Please design the rating plate for a factory cart. It goes on the painted side skirt, 2.5 mm steel, and must stay legible and attached for the cart's life in dust, damp and the odd knock.

Measure x from the side's middle and z from the floor. The free patch of skirt runs from the edge of a screw head at x = −1122 to a cut-out at x = −910, and up to the skirt's top at z = 260. Behind the skirt a solid post fills everything beyond x = −1107.5, and a beam lies above z = 255, so nothing may stick through there. The rest is open behind, but can't be reached once the skirt is on.

The text needs a clear field of 95 × 40 mm. People brush past, so no sharp corners. There is one on each long side: 120 plates a year.

Nobody can reach behind the fitted skirt, so the plate is held by four 3.2 mm blind rivets. Those grip 3 to 5 mm; with the 2.5 mm skirt, a 1 mm plate makes 3.5. They are stainless steel, body and mandrel: zinc-plated ones of the same size and grip would rust first beside so much stainless steel in the damp, and the plate might not stay on for the cart's life.

It is laser-cut from 304 stainless, which needs no paint that could wear off with the text. The text is engraved 0.2 mm deep into the metal before the plate is fitted, since print would wear off; the model leaves it out. At 125 × 68 mm, with 3.3 mm holes 6 mm in from the edges, about 106 × 49 mm stays clear between the rivet heads. Corners are rounded to 2 mm. The laser leaves the rim sharp, though, and it stands 1 mm proud of the skirt where people brush past, so the front edge is broken by 0.3 mm all round.

Centred at x = −1045, z = 210, it ends 15 mm short of the screw head and 16 mm below the skirt's top. The outer rivets swell to x = −1104 behind the skirt, just clear of the post, and the upper ones to z = 240, well below the beam.

The part in build123d (millimetres):

```python
"""Nameplate, drawn about its own middle: x runs along the side, y up, and z outward from the skirt's face."""

from build123d import *

NAME_W = 125
NAME_H = 68
NAME_T = 1  # the text, which isn't drawn, is engraved 0.2 deep
EDGE_BREAK = 0.3
NAME_RIVET = 3.2  # stainless blind rivets
NAME_HOLES = [(s * (NAME_W / 2 - 6), t * (NAME_H / 2 - 6)) for s in (-1, 1) for t in (-1, 1)]
UP = (Align.CENTER, Align.CENTER, Align.MIN)


def boss(d, low, high, at=((0, 0),), mode=Mode.ADD):
    """Upright round bosses between two heights."""
    with Locations(*[(x, y, low) for x, y in at]):
        Cylinder(d / 2, high - low, align=UP, mode=mode)


def bore(d, low, high, at=((0, 0),)):
    boss(d, low, high, at, Mode.SUBTRACT)


with BuildPart() as plate:
    with BuildSketch():
        RectangleRounded(NAME_W, NAME_H, 2)
    extrude(amount=NAME_T)
    chamfer(plate.edges().group_by(Axis.Z)[-1], EDGE_BREAK)  # the front edge, where people brush past
    bore(NAME_RIVET + 0.1, 0, NAME_T, NAME_HOLES)

result = plate.part
```
